- Backs up the collar of a quartz barrel that is pushed in from the front of a cabinet. Two seats are used, one at each side.
- Datum: the barrel's axis; angles from the horizontal.
- The collar is 272 across and sits in six rubber pads, every 60° from 0°. The pads' rear faces cover radius 127 to 138.4.
- Beside each pad is a standoff, 7.1 across and tapped M4, on radius 146. The pads, of silicone 2.4 mm thick and 28 mm long, stand 0.4 mm proud of the standoffs, and the seat squeezes them flush. This seat takes those at 0° and ±60°.
- Tubes on the barrel, 21 mm wide, pass straight above and below the axis as it slides in, out to radius 145.5 above and 168 below.
- Load: 25 N from the door's springs, and up to 5 N·m from the barrel's overhanging 3.5 kg, on top of the pads' squeeze.
- Warm, dry air.
- 200 a year.

A full ring behind the collar would block the tubes, which reach beyond its inner edge. So each seat is an arc of 140°. With one at either side, gaps of 40° remain above and below, 86 mm wide at the inner edge, and the 21 mm tubes pass freely.

The arc runs from radius 126 to 153. It covers the pads fully and leaves about 5 mm of metal outside the 4.5 mm screw holes. Because every pad sits beside a screw, the load does not have to travel along the arc.

The overhang adds roughly 5 N·m over the 230 mm between the upper and lower pads, about 22 N, to the springs' 25 N. The squeeze weighs more: silicone of about 3 MPa, pressed in by a sixth over 28 x 9 mm, pushes back with some 125 N at each pad, and with up to about four times that where friction keeps it from bulging. A 28 mm width of 2 mm 5052 aluminium, loaded 11 mm from the standoff's edge, starts to yield at about 270 N. So it carries the barrel's 47 N well, but stiff pads may bend it slightly for good at the screws. That bend stays below the 0.4 mm of squeeze and the pads go on pressing, so 2 mm is enough. It needs no coat. The seat is a flat laser-cut piece without bends, and it is symmetrical, so either one fits either side.

The model, in CadQuery:

```python
"""Flange seat."""

from math import cos, radians, sin
import cadquery as cq

FRAME_T = 2
M4_CLEAR = 4.5
FLANGE_D = 252
CLAMP_D = 306
CLAMP_R = 146
SEAT_ARC = 140


def polar(r, angle):
    return r * cos(radians(angle)), r * sin(radians(angle))


CLAMP_ANGLES = range(0, 360, 60)
CLAMP_SCREWS = [polar(CLAMP_R, a) for a in CLAMP_ANGLES]


result = (
    cq.Workplane("XY")
    .moveTo(*polar(FLANGE_D / 2, -SEAT_ARC / 2))
    .threePointArc((FLANGE_D / 2, 0), polar(FLANGE_D / 2, SEAT_ARC / 2))
    .lineTo(*polar(CLAMP_D / 2, SEAT_ARC / 2))
    .threePointArc((CLAMP_D / 2, 0), polar(CLAMP_D / 2, -SEAT_ARC / 2))
    .close()
    .extrude(FRAME_T)
    .faces(">Z")
    .workplane(origin=(0, 0, 0))
    .pushPoints([at for at in CLAMP_SCREWS if at[0] > 0])
    .hole(M4_CLEAR)
)
```
